- Insulating plate inside a hinged cover. It carries three NH00 fuses with their contacts, and a neutral strap.
- Datum: centre of the case's back; x along, y up, z forward; mm. Contacts mount on the plate's rear face at z 112.
- Cover bosses end at z 115: 3.5 mm screws at x -111 and -9, y ±61. The cover's inner face is at z 125.
- Fuses centred on x -60 at y 36, 0 and -36.
- Contact screws, 3.5 mm: x -113.5 and -6.5 on each fuse line; x -30 and 12 at y 80.5.
- The fuse contacts' feet are 15 wide and 3 thick at their inner ends, end 24.5 from the fuses' middle, have one screw each, and must not turn. From 47 to 81 off the fuses' middle they reach 16.5 from the fuse line: upward at the -x end, downward at the +x end.
- Springs, 16 x 19.4, stand 3.7 into the plate at x -97.25 and -22.75 on each fuse line.
- Fixed shields below reach z 74.
- Drawing a fuse pulls with up to 140 N (estimate).
- 690 V between fuses. 10,000 a year.

Heat from the fuses and a 140 N pull point to glass-filled flame-retardant PA6, injection moulded in a straight pull.

The plate is 3 mm thick and fills the gap between the contacts' face and the cover's bosses. It is 138 mm high, with an ear up to y 91 only where the neutral strap sits.

Four walls 36 mm deep stand beside and between the fuses. They end at z 76, 2 mm clear of the shields.

The springs need more than the plate's thickness, so each sits in a window that also locates it. A pair of 3 mm pegs holds the end of each phase contact, so one screw is enough to keep it straight. Bosses on the cover side give the contact screws their depth of thread, since 3 mm of plate would hold too little.

The part in CadQuery (millimetres):

```python
"""Fuse plate."""

import cadquery as cq

WALL, RIB, PLAY, DRAFT = 3, 2.4, 0.3, 0.6
SIDES = (1, -1)
DEPTH = 128
POLE, FUSE_X, REACH = 36, -60, 72
POLES = (POLE, 0, -POLE)
LOAD_X = FUSE_X + REACH
NEUTRAL_X = -30
OUTER_Y = 67
LANE_WALLS = [k * POLE for k in (-1.5, -0.5, 0.5, 1.5)]
BAR_T = 3
BAR_W = 15
JAW_W = 18
PEG_D = 3
PEG_Y = (BAR_W + PEG_D + PLAY) / 2  # a pair of pegs keeps a bar from turning on its screw
BOSS_D = 8
PILOT = 2.8
CLEAR = 3.7
PILOT_DEPTH = 11.5
PLATE_Z, PLATE_HALF, PLATE_EAR, BARRIER_H = 112, (86, 69), (-45, 91), 36
BLADE_SCREW = 53.5
FOOT_END = 24.5
NEUTRAL_FOOT = 13.5
CLIPS_APART = 56.5
CLIP_X = (CLIPS_APART + JAW_W) / 2
PLATE_SCREWS = [(FUSE_X + x, s * 61) for x in (-51, 51) for s in SIDES]
CONTACT_SCREWS = ([(FUSE_X + s * BLADE_SCREW, y) for y in POLES for s in SIDES]
                  + [(x, OUTER_Y + NEUTRAL_FOOT) for x in (NEUTRAL_X, LOAD_X)])
CLIP_SPRING_WIDTH, CLIP_SPRING_OUTSIDE = 16, 19.4

WINDOWS = [(FUSE_X + s * CLIP_X, y) for y in POLES for s in SIDES]
PEGS = [(FUSE_X + s * (FOOT_END + 1.8), y + k * PEG_Y) for y in POLES for s in SIDES for k in SIDES]

left, right, half, (ear_x, ear_y) = FUSE_X - PLATE_HALF[0], FUSE_X + PLATE_HALF[0], PLATE_HALF[1], PLATE_EAR
outline = (
    cq.Sketch()
    .polygon([(left, -half), (right, -half), (right, ear_y), (ear_x, ear_y),
              (ear_x, half), (left, half), (left, -half)])
    .vertices()
    .fillet(5)
)

underside = cq.Workplane("XY", origin=(0, 0, PLATE_Z))
top = cq.Workplane("XY", origin=(0, 0, PLATE_Z + WALL))

plate = underside.placeSketch(outline).extrude(WALL, taper=DRAFT)

# barriers between the lanes
plate = (
    plate.copyWorkplane(underside)
    .pushPoints([(FUSE_X, y) for y in LANE_WALLS])
    .rect(2 * (PLATE_HALF[0] - 1), RIB)
    .extrude(-BARRIER_H, taper=DRAFT)
)

# a window seats each spring
plate = (
    plate.copyWorkplane(top)
    .pushPoints(WINDOWS)
    .rect(CLIP_SPRING_WIDTH + 2 * PLAY, CLIP_SPRING_OUTSIDE + 1)
    .cutBlind(-WALL, taper=DRAFT)
)

# pegs beside the bars
plate = (
    plate.copyWorkplane(underside)
    .pushPoints(PEGS)
    .circle(PEG_D / 2)
    .extrude(-BAR_T, taper=DRAFT)
)

# screw bosses with cored pilot holes
plate = (
    plate.copyWorkplane(top)
    .pushPoints(CONTACT_SCREWS)
    .circle(BOSS_D / 2)
    .extrude(PILOT_DEPTH - WALL, taper=DRAFT)
    .copyWorkplane(underside)
    .pushPoints(CONTACT_SCREWS)
    .circle(PILOT / 2)
    .cutBlind(DEPTH - PLATE_Z, taper=DRAFT)
)

# clearance holes for the plate's own screws
plate = (
    plate.copyWorkplane(underside)
    .pushPoints(PLATE_SCREWS)
    .circle(CLEAR / 2)
    .cutBlind(DEPTH - PLATE_Z)
)

result = plate
```
